- Keeps the coils of a stepper motor off the stator steel, in the front half of the slots and over the front end. A second piece enters from the rear.
- Datum: the stator's front face and the shaft axis. The stator is 32 mm long.
- Slots: eight, midway between poles 45° apart. Their walls lie 19.3 and 25.7 mm from the axis, poles are 5 mm wide, mouths 2 mm.
- Coils: wound in place; the end turns build up to 6.05 mm from the steel. The winding needle needs a 2 mm lane from mouth to yoke.
- Front bell: its floor is 7 mm from the datum, its outer wall an octagon 52.1 mm across flats there, its inner wall at a radius of up to 18.3 mm.
- Environment: case up to 90 °C, windings warmer, 24 V; must not feed a flame.
- 200,000 a year.

Copper space is scarce, so the liners are thin: 0.7 mm of PA6 V0, a flame-retardant grade listed here in place of a heat-stabilised PA66 of class B, with 0.01 mm of play to the steel. Injection moulding makes liners, rim and coil supports as one piece.

The liners reach 15.7 mm into the slots. That is 0.3 mm short of the middle, so the two pieces never meet before they seat. Their walls lean 0.5° inside and outside alike, which keeps them even and lets them leave the mould.

Over each pole end lies a saddle 0.85 mm thick with rounded top edges, since the wire bends there. A cheek on the bore side and a rim outside hold the end turns. Both are 6.3 mm high: above the coil's 6.05 mm, yet 0.7 mm clear of the bell.

The needle's lane stays open between the liner's lips. Beside it the two mould halves shut on each other, so those faces lean 3° and the lips get shorter toward the tip.

CAD program (CadQuery, mm):

```python
"""Front insulator. Slot liners below z = 0; above it a rim, and on each pole a saddle and a cheek that hold the coil."""

from math import cos, radians, sin, tan
import cadquery as cq

FRAME = 56.4
STACK_LENGTH = 32
EDGE = 0.3
YOKE = 25.7
SHOE = 19.3
POLES = 8
POLE_WIDTH = 5
SLOT_MOUTH = 2
HALF_POLE_ANGLE = 180 / POLES
LINER, LINER_WALL, LINER_PLAY, LINER_R, MOULD_DRAFT, SHUT_OFF = 0.85, 0.7, 0.01, 0.3, 0.5, 3
LINER_FACE, LINER_LENGTH, RIM_HEIGHT, CHEEK_R = LINER_PLAY + LINER_WALL, STACK_LENGTH / 2 - 0.3, 6.3, 5


def slope(angle):
    return tan(radians(angle))


def polar(radius, across, angle):
    """A point of the first pole, turned on by angle."""
    c, s = cos(radians(angle)), sin(radians(angle))
    return radius * c - across * s, radius * s + across * c


def flared_octagon(apothem, end):
    """An octagon with a flat across x, true to size at z = 0 and widening toward end."""
    wide = apothem + abs(end) * slope(MOULD_DRAFT)
    return (
        cq.Workplane("XY")
        .polygon(POLES, 2 * apothem, circumscribed=True)
        .workplane(offset=end)
        .polygon(POLES, 2 * wide, circumscribed=True)
        .loft()
    )


def lane_edge(x):
    """How far shoe, cheek and coil reach from a pole's centre line at x: the needle's lane is as wide as the mouth throughout."""
    return x * slope(HALF_POLE_ANGLE) - SLOT_MOUTH / 2 / cos(radians(HALF_POLE_ANGLE))


def slot_outline(inset=0):
    """One side of a winding slot that lies about x, from the shoe's tip out, with its walls moved in by inset."""
    shoe, yoke, pole = SHOE + inset, YOKE - inset, POLE_WIDTH / 2 + inset
    corners = [(shoe, lane_edge(shoe)), (shoe, pole), (yoke, pole), (yoke, yoke * slope(HALF_POLE_ANGLE))]
    return [polar(x, y, -HALF_POLE_ANGLE) for x, y in corners]


def both_sides(points):
    """An outline that ends on x, continued by its mirror image."""
    return points + [(x, -y) for x, y in points[-2::-1]]


def drafted_slot(inset, round_apex):
    """The slot's outline, true to size at z = 0 and narrowing toward the liner's tip."""
    sections = []
    for depth in (0, LINER_LENGTH):
        draft = depth * slope(MOULD_DRAFT)
        points = [(x, y, -depth) for x, y in both_sides(slot_outline(inset + draft))]
        wire = cq.Wire.makePolygon(points, close=True)
        corners = [v for v in wire.Vertices() if abs(v.Y) > SLOT_MOUTH or (round_apex and v.X > YOKE)]
        sections.append(wire.fillet2D(LINER_R - draft, corners))
    return cq.Workplane(obj=cq.Solid.makeLoft(sections))


def needle_lane():
    """The lane through the liner of a slot that lies about x. Its sides lean, since the mould's halves shut on them."""
    return (
        cq.Workplane("XY")
        .rect(2 * FRAME, SLOT_MOUTH)
        .workplane(offset=-LINER_LENGTH)
        .rect(2 * FRAME, SLOT_MOUTH + 2 * LINER_LENGTH * slope(SHUT_OFF))
        .loft()
    )


def coil_rooms():
    """The two coil sides' room in that liner; it narrows with the liner, so that the wall is even."""
    return drafted_slot(LINER_FACE, round_apex=False).cut(needle_lane())


# The lane deepens toward the tip, so the wall at its end starts thicker
lane = (
    flared_octagon(YOKE - 2 * LINER + LINER_WALL, -LINER_LENGTH)
    .rotate((0, 0, 0), (0, 0, 1), HALF_POLE_ANGLE)
    .intersect(needle_lane())
)
liner = drafted_slot(LINER_PLAY, round_apex=True).cut(coil_rooms()).cut(lane)

side = [(x, lane_edge(x)) for x in (SHOE + LINER_FACE - LINER, SHOE + LINER_FACE)]
cheek_outline = (
    cq.Workplane("YZ")
    .rect(2 * lane_edge(SHOE + 2 * LINER), 2 * (RIM_HEIGHT + EDGE))
    .extrude(YOKE)
    .edges("|X")
    .fillet(CHEEK_R)
)
saddle = (
    cq.Workplane("XY", origin=(SHOE + LINER / 2, 0, 0))
    .box(YOKE - SHOE - LINER, POLE_WIDTH + 2 * LINER_FACE, LINER, centered=(False, True, False))
    .edges("|X and >Z")
    .fillet(LINER - 0.1)
)
pole_end = (
    cq.Workplane("XY")
    .polyline([(x, -y) for x, y in side] + side[::-1])
    .close()
    .extrude(RIM_HEIGHT, taper=MOULD_DRAFT)
    .intersect(cheek_outline)
    .union(saddle)
)

insulator = (
    cq.Workplane("XY")
    .polygon(POLES, 2 * (YOKE - LINER_FACE + LINER), circumscribed=True)
    .extrude(RIM_HEIGHT, taper=MOULD_DRAFT)
    .cut(flared_octagon(YOKE - LINER_FACE, RIM_HEIGHT))
)
for i in range(POLES):
    angle = i * 360 / POLES
    insulator = insulator.union(pole_end.rotate((0, 0, 0), (0, 0, 1), angle))
for i in range(POLES):
    angle = HALF_POLE_ANGLE + i * 360 / POLES
    insulator = insulator.union(liner.rotate((0, 0, 0), (0, 0, 1), angle))

result = insulator
```
